Behind a robot's base, this box houses the sockets, a circuit board, an earth bar and a backup battery, protected to IP40. It bolts to a flat vertical face with four M6 on 116 x 48 mm, centred 56 mm above the underside of the base's foot, round a 90 x 50 mm cable opening centred at 49 mm. The socket plate, 170 x 125 mm and centred at 72.5 mm, closes the other end, 109 mm out from that face, with six M4 screws. On one side, 55 mm out from the face, come a battery of 58 x 32 mm behind an 88 x 66 mm door with four M4, centred at 57 mm height, and an M12 air union at 109 mm. The earth bar's two M4 screws sit inside on the back wall, 88 mm apart at 112 mm height. We build 400 a year.

An open-ended box with threads on three sides suits one casting better than folded sheet, which would need welded-in nuts and seams. I sand-cast it in A356 with the rim down and mill only the rim, the back and the door pad.

The walls are 4.7 mm. At the open end they thicken to an 11 mm rim, which gives the plate's M4 screws 10 mm of thread with metal on both sides. The back wall is 9 mm, spot-faced to 7 under the M6 heads, and the earth bar's threads go through it. The outside narrows toward the base by 1.5° so the pattern draws. The door pad would catch in the sand, as it stands proud from 8 mm behind the rim, so it must be a loose piece on the pattern: it stays behind, then comes out inward on its 10° edges.

Door and air union share one raised pad, 3 to 6 mm proud of the sloping side, so a single cut makes both seats. The door's window is 64 x 44 mm, enough for the battery to pass.

The model, in FreeCAD:

```python
"""Connector box. The face that it bolts to is at x = -244, the box runs from there toward -x, and z counts up from the underside of the base's foot."""

import math
import FreeCAD as App
import Part
from FreeCAD import Vector

PITCH = {3: 0.5, 4: 0.7, 5: 0.8, 6: 1, 8: 1.25, 10: 1.5, 12: 1.75, 16: 2}
TAP_DRILL = {3: 2.5, 4: 3.3, 5: 4.2, 6: 5, 8: 6.8, 10: 8.5, 12: 10.2, 16: 14}
CLEARANCE = {3: 3.4, 4: 4.5, 5: 5.5, 6: 6.6, 8: 9, 10: 11, 12: 13.5, 16: 20}
HEAD = {3: 5.5, 4: 7, 5: 8.5, 6: 10, 8: 13, 10: 16, 12: 18, 16: 24}


def point(axis, level, u=0, v=0):
    return Vector(*{"X": (level, u, v), "Y": (u, level, v), "Z": (u, v, level)}[axis])


def corners(w, h, u=0, v=0):
    return [(u + i * w / 2, v + j * h / 2) for i, j in ((1, 1), (-1, 1), (-1, -1), (1, -1))]


DRAFT, SPOT_FACE = 1.5, 2
NECK_END = -244
NECK_WINDOW = (90, 50, 10, 0, 49)  # cable way into the box
BOX_END, BOX_WIDE, BOX_HIGH, BOX_MID, BOX_WALL, BOX_RIM = -353, 170, 125, 72.5, 5, 11
BOX_OUTLINE = (BOX_WIDE, BOX_HIGH, 14, 0, BOX_MID)
BOX_BOLTS = corners(116, 48, 0, 56)  # M6
BOX_BOLTS_HEAD = NECK_END - 7
PANEL = 4
PANEL_BOLTS = corners(158, 90, 0, BOX_MID) + [(0, BOX_MID + s * 56.5) for s in (1, -1)]  # M4 x 12
DOOR_AT, DOOR_SIZE, DOOR_WINDOW, DOOR_LEVEL = (-299, 57), (88, 66), (64, 44), -88  # battery door
DOOR_PAD = (DOOR_SIZE[0] + 6, 103, 9, DOOR_AT[0], BOX_MID)  # for the door and the air inlet
DOOR_BOLTS = corners(76, 52, *DOOR_AT)  # M4
AIR_INLET = (DOOR_AT[0], 109)  # on the box's side, clear of the sockets' hoods and levers
BAR = (100, 10, 8)
BAR_LEVEL = 112
BAR_BOLTS = [(s * 44, BAR_LEVEL) for s in (1, -1)]  # M4


def inset(size, by):
    w, h, r, u, v = size
    return (w - 2 * by, h - 2 * by, r - by, u, v)


def rect(axis, level, w, h, r, u, v):
    """The wire of a rounded rectangle, square to an axis."""
    edges = []
    last = None
    first = None
    for i, (a, b) in enumerate(corners(w - 2 * r, h - 2 * r, u, v)):
        start, middle, end = [
            point(axis, level, a + r * math.cos(math.radians(t)), b + r * math.sin(math.radians(t)))
            for t in (90 * i, 90 * i + 45, 90 * i + 90)
        ]
        if last is None:
            first = start
        else:
            edges.append(Part.LineSegment(last, start).toShape())
        edges.append(Part.Arc(start, middle, end).toShape())
        last = end
    edges.append(Part.LineSegment(last, first).toShape())
    return Part.Wire(edges)


def prism(axis, size, start, end, draft=0):
    """Extrudes a rounded rectangle along an axis from one level to another, narrowing by the draft."""
    profile = rect(axis, start, *size)
    if draft:
        by = abs(end - start) * math.tan(math.radians(draft))
        return Part.makeLoft([profile, rect(axis, end, *inset(size, by))], True, True)
    return Part.Face(profile).extrude(point(axis, end - start))


def drill(axis, level, spots, d, depth):
    return [Part.makeCylinder(d / 2, depth, point(axis, level, *spot), point(axis, 1)) for spot in spots]


def connector_box_skin():
    skin = prism("X", BOX_OUTLINE, BOX_END, NECK_END, DRAFT)
    pad = prism("Y", DOOR_PAD, DOOR_LEVEL + 10, DOOR_LEVEL, 10)
    return skin.fuse(pad).removeSplitter()


def connector_box_room():
    room = prism("X", inset(BOX_OUTLINE, BOX_WALL), BOX_END + BOX_RIM, BOX_BOLTS_HEAD - SPOT_FACE, DRAFT)
    room = room.makeFillet(3, [e for e in room.Edges if e.BoundBox.XLength < 1])
    return room.multiFuse([
        prism("X", inset(BOX_OUTLINE, BOX_RIM), BOX_END - 10, BOX_END + BOX_RIM + 1),
        prism("X", NECK_WINDOW, NECK_END - 15, NECK_END + 10),
        prism("Y", (*DOOR_WINDOW, 6, *DOOR_AT), DOOR_LEVEL - 10, DOOR_LEVEL + 20),
    ]).removeSplitter()


panel_thread = math.ceil(12 - PANEL + 1.5 * PITCH[4])  # depth of the full thread

CONNECTOR_BOX_HOLES = [
    *drill("X", BOX_BOLTS_HEAD - SPOT_FACE, BOX_BOLTS, CLEARANCE[6], NECK_END - BOX_BOLTS_HEAD + SPOT_FACE),
    *drill("X", BOX_BOLTS_HEAD - SPOT_FACE, BOX_BOLTS, HEAD[6] + 1, SPOT_FACE),
    *drill("X", BOX_END, PANEL_BOLTS, 4, panel_thread),
    *drill("X", BOX_END, PANEL_BOLTS, TAP_DRILL[4], panel_thread + 2 * PITCH[4]),
    *drill("Y", DOOR_LEVEL, DOOR_BOLTS, 4, 12),
    *drill("Y", DOOR_LEVEL, [AIR_INLET], 12, 10),
    *drill("X", BOX_BOLTS_HEAD - SPOT_FACE, BAR_BOLTS, BAR[1] + 1, SPOT_FACE),
    *drill("X", BOX_BOLTS_HEAD, BAR_BOLTS, 4, NECK_END - BOX_BOLTS_HEAD),
]

skin, room = connector_box_skin(), connector_box_room()
box = skin.cut(room)
for hole in CONNECTOR_BOX_HOLES:
    box = box.cut(hole)

result = box.removeSplitter()
Part.show(result)
```
